A round satellite receiver with a built-in compass sits on top of a drone's mast. Needed is the seat between the two. All sizes are from the mast's axis.

- Mast: upright carbon tube, 12 mm outside, 10 mm inside, cut square.
- Receiver: 33 g, with a flat underside 46 mm across and no screw holes.
- Its 3 mm lead leaves 24 mm from the axis and runs down outside the mast; it must hang free.
- The compass tolerates no magnetic material here.
- Shock 4 g; rain.
- 1,200 a year.

Without screw holes the receiver has to be bonded, so it gets as much flat area as its lead allows: a disc of 44 mm, whose edge at 22 mm stays inside the lead. That gives 1,520 mm² of glue for a pull of 1.3 N at 4 g.

Below the disc a boss of 9.9 mm goes 8 mm into the tube's 10 mm bore, with 0.05 mm all round for glue. A shoulder 14 mm across rests on the tube's cut end, so the end face sets the receiver level, not the glue. From that shoulder the underside slopes out to the rim, which is 2 mm thick; the disc is 4 mm at its middle.

All of it is round about one axis, so it is turned from bar in one chucking and parted off, and a mould is not worth buying. 6061-T6 is non-magnetic, and anodising keeps the weather off.

The model, in FreeCAD:

```python
"""Puck plate."""

import FreeCAD as App
import Part
from FreeCAD import Vector

MAST_D = 12
MAST_BORE = 10
PUCK_PLATE_D = 44
PUCK_PLATE_T = 2
PUCK_BOSS_L = 8


def turned(profile):
    """A body of revolution from (radius, place along the axis)."""
    points = [Vector(r, 0, z) for r, z in profile]
    face = Part.Face(Part.makePolygon(points + points[:1]))
    return face.revolve(Vector(0, 0, 0), Vector(0, 0, 1), 360)


PUCK_PLATE_PROFILE = [(MAST_BORE / 2 - 0.55, -PUCK_BOSS_L), (MAST_BORE / 2 - 0.05, 0.5 - PUCK_BOSS_L), (MAST_BORE / 2 - 0.05, 0), (MAST_D / 2 + 1, 0),
                      (PUCK_PLATE_D / 2, PUCK_PLATE_T), (PUCK_PLATE_D / 2, 2 * PUCK_PLATE_T)]

plate = turned([(0, -PUCK_BOSS_L), *PUCK_PLATE_PROFILE, (0, 2 * PUCK_PLATE_T)])

result = plate
Part.show(result)
```
